Every pump holds six non-return valves, so 18,000 of these seats are needed a year. The seat stands in a 32 mm bore, on a flat face with a central opening of up to 22 mm, and must seal against that bore. A flat steel disc of 23.6 mm diameter closes on its top, 9 mm above the underside, about 20 times a second. A plastic cage of 25.1 mm inside diameter rests on the seat 6 mm up. It holds on by two nibs that spring in to 23.8 mm, between 6 and 7.45 mm up. Water peaks at 1.3 l/s, and the shut disc is pressed down with 83 bar.

Flow asks for a wide bore, while the disc needs a land to rest on. A 20 mm bore carries the peak at 4.2 m/s and leaves the disc a land 1.8 mm wide. Shut, 83 bar over the disc gives 3.6 kN, or about 29 MPa on that land. I use 304 stainless, turned from tube, faced to length and ground on top where the disc seals.

The lower 6 mm is 31.95 mm in diameter and has one groove, 2.7 x 1.6 mm, for a 2 mm O-ring against the bore. Its upper face carries the cage.

Above it, a 23.6 mm neck runs up to 7.6 mm, under a head of 24.6 mm. The nibs spring over the head and catch 0.4 mm under it on each side. The head's chamfered top edge helps them over, so seat and cage come out as one unit.

The model, in CadQuery:

```python
"""Valve seat."""

import cadquery as cq

VALVE_D, SEAT_BORE, SEAT_STEP_D, SEAT_STEP, SEAT_H, SEAT_GROOVES = 32, 20, 24.6, 6, 9, (1.6,)
SEAT_NECK_D = 23.6
SEAT_NECK_TOP = SEAT_STEP + 1.6
GROOVE_W = 2.7
GROOVE_DEPTH = 1.6


def turned(*profile):
    """A round body about z, through points (diameter, z)."""
    return (
        cq.Workplane("XZ")
        .polyline([(d / 2, z) for d, z in profile])
        .close()
        .revolve(360, (0, 0, 0), (0, 1, 0))
    )


def grooves(d, starts):
    """Profile points of O-ring grooves in a diameter."""
    floor = d - 2 * GROOVE_DEPTH
    return [p for z in starts for p in ((d, z), (floor, z), (floor, z + GROOVE_W), (d, z + GROOVE_W))]


def sleeve_profile(d, length, starts):
    return [(d - 0.8, 0), (d, 0.8), *grooves(d, starts), (d, length - 0.8), (d - 0.8, length)]


SEAT_PROFILE = sleeve_profile(VALVE_D - 0.05, SEAT_STEP, SEAT_GROOVES)
SEAT_HEAD = [(SEAT_STEP_D, SEAT_NECK_TOP), (SEAT_STEP_D, SEAT_H - 0.7), (SEAT_STEP_D - 0.8, SEAT_H)]

result = turned(
    (SEAT_BORE, 0),
    *SEAT_PROFILE,
    (SEAT_NECK_D, SEAT_STEP),
    (SEAT_NECK_D, SEAT_NECK_TOP),
    *SEAT_HEAD,
    (SEAT_BORE, SEAT_H),
)
```
